Each stator slot of a 560 V servo motor needs a closure that keeps 54 wires of 0.9 mm from working out of the slot's mouth and from touching the tooth tips, 27,000 a year. Measured from the motor's axis, the slot begins behind the tooth tips at 29.3 mm, where it is 5.26 mm wide and its flanks open at 10 degrees each; its mouth toward the rotor is 2.4 mm wide, and a liner that takes up 0.31 mm of each flank starts at 29.6 mm. The stack is 119 mm long with the liner standing out 2 mm at each end, and the winding is set in resin and may then reach 140 C in service.

A flat strip would close the mouth, but a wire could still creep past its edge to bare iron between strip and liner. So this is a channel with its back to the mouth and its legs inside the liner. The legs reach 3 mm into the slot and lap the liner by 2.7 mm.

The wall is 0.5 mm. It has only 2.4 mm to bridge, and every tenth more would come out of the wires' room. The flanks follow the slot's 10 degrees, so the channel is 4.6 mm wide at the back and wedges outward of the tips without falling through. Its back corners are rounded by 0.5 mm.

The material is PET film faced with fleece, class F, which stands 140 C and soaks up resin. It comes as drawn channel and is cut to 123 mm, flush with the liner's ends.

CAD program (CadQuery, mm):

```python
"""Slot wedge."""

import math
import cadquery as cq

SHEET = 0.35  # thin low-loss sheet for 300 Hz
SHEETS = 340
STACK = round(SHEETS * SHEET, 2)
SLOTS = 18
SLOT_PITCH = 360 / SLOTS
TOOTH = 5
SLOT_INNER = 29.3  # from the axis to the back of the tooth tips
SLOT_OUTER = 41.5
FILM = 0.25
FILM_GAP = 0.03  # filled with resin
LINER_OVERHANG = 2
WEDGE_T, WEDGE_H = 0.5, 3  # its legs lap the liner's
SLOT_CENTRE = (SLOT_OUTER + TOOTH / 2) / (1 + math.sin(math.radians(SLOT_PITCH / 2)))  # of the slot's round bottom


def slot_half_width(x, inset=0):
    """Half a slot's width at x from the axis, between teeth with parallel sides."""
    half = math.radians(SLOT_PITCH / 2)
    return x * math.tan(half) - (TOOTH / 2 + inset) / math.cos(half)


LINED = FILM + 2 * FILM_GAP
LINER_L = STACK + 2 * LINER_OVERHANG


def slot_band(inner, outer, inset):
    near, far = slot_half_width(inner, inset), slot_half_width(outer, inset)
    return (
        cq.Workplane("XY")
        .polyline([(inner, -near), (outer, -far), (outer, far), (inner, near)])
        .close()
    )


wedge = (
    slot_band(SLOT_INNER, SLOT_INNER + WEDGE_H, LINED)
    .extrude(LINER_L)
    .edges("|Z")
    .edges("<X")
    .fillet(WEDGE_T)
    .cut(slot_band(SLOT_INNER + WEDGE_T, SLOT_CENTRE, LINED + WEDGE_T).extrude(LINER_L))
)

result = wedge
```
